The right side of a platform needs a removable walking cover over its wiring and an air hose. The datum is the platform's middle: x to the right, y toward the far end.

- Support surfaces lie 8 mm below the finished deck, which must be flush.
- The cover meets other lids at x = 560 and y = 1,080, and fixed rims at y = −1,680 and, beyond the load pads, at x = 1,140. Half of a 6 mm gap belongs to this cover.
- Two load pad seats fill x 1,095 to 1,210 at y = ±670 to ±950. Between them the deck runs out to x = 1,210.
- M8 threads wait at x = 850, y = −1,658, −1,058 and 1,058.
- The widest unsupported span is about 500 mm. A person puts 1 kN on it.

Two people lift it off for service, so keep it below 40 kg. Six are needed a year.

Weight decides the material. The outline has an area of 1.65 m², and at 8 mm thick that is 35 kg in aluminium against 104 kg in steel. I use 5052-H32 plate.

The cover stays in one piece, 2,754 mm long and 647 mm wide, so no seam runs across it to let water in. Its outer edge steps in round both load pads, and every edge keeps 3 mm from the line it shares. The corners are rounded to 4 mm.

For strength I take a 300 mm wide strip over the 500 mm span. It sees 1,000 × 500 / 4 = 125,000 N mm on a modulus of 3,200 mm³: 39 MPa, which is low for this alloy.

Three countersunk M8 screws hold it down and leave nothing to trip over. The plate is laser-cut, then drilled, countersunk and painted.

CAD program (FreeCAD, mm):

```python
"""Right deck."""

import FreeCAD as App
import Part
from FreeCAD import Vector

SKIN = 8
RIGHT_END = 1735
BEAM_X = 1210
BEAM_Y = 1080
PAD_W = 115
PAD_L = 280
PAD_Y = 810
BAY_X = 560
GAP = 6
BOX_LID_X, BOX_RIM = 1140, 55  # the seams along the side and behind the front of a corner box
LID_LAP = 22
CLEAR = {4: 4.5, 5: 5.5, 6: 6.6, 8: 9, 10: 11, 12: 13.5, 16: 17.5}  # ISO 273 medium
SUNK = {8: 17.92, 10: 22.4, 16: 33.6}  # ISO 10642 heads


def countersink(size, places, z, depth, way=1):
    """Holes for ISO 10642 screws in the face at z, which looks up (way 1) or down."""
    radius, sunk = CLEAR[size] / 2, SUNK[size] / 2
    into = Vector(0, 0, -way)
    holes = []
    for x, y in places:
        holes.append(Part.makeCylinder(radius, depth, Vector(x, y, z), into))
        holes.append(Part.makeCone(sunk, radius, sunk - radius, Vector(x, y, z), into))
    return holes


PAD_IN, PAD_ENDS = BEAM_X - PAD_W, (PAD_Y - PAD_L / 2, PAD_Y + PAD_L / 2)
BOX_LID_MID = (BAY_X + BOX_LID_X) / 2


def deck_screws(end, side):
    return [(side * BOX_LID_MID, y) for y in (BOX_RIM + LID_LAP - end, LID_LAP - BEAM_Y, BEAM_Y - LID_LAP)]


end = RIGHT_END
side = 1

g = GAP / 2
edge = [(BEAM_X, PAD_ENDS[0] - g), (PAD_IN - g, PAD_ENDS[0] - g), (PAD_IN - g, PAD_ENDS[1] + g), (BOX_LID_X - g, PAD_ENDS[1] + g)]
near, far = [edge + [(BOX_LID_X - g, y - g), (BAY_X + g, y - g)] for y in (end - BOX_RIM, BEAM_Y)]
outline = [(side * x, y) for x, y in far] + [(side * x, -y) for x, y in reversed(near)]

points = [Vector(x, y, 0) for x, y in outline]
plate = Part.Face(Part.makePolygon(points + points[:1]))
part = plate.extrude(Vector(0, 0, SKIN))
part = part.makeFillet(4, [e for e in part.Edges if e.BoundBox.ZLength > SKIN / 2])
part = part.cut(countersink(8, deck_screws(end, side), SKIN, SKIN))

result = part
Part.show(result)
```
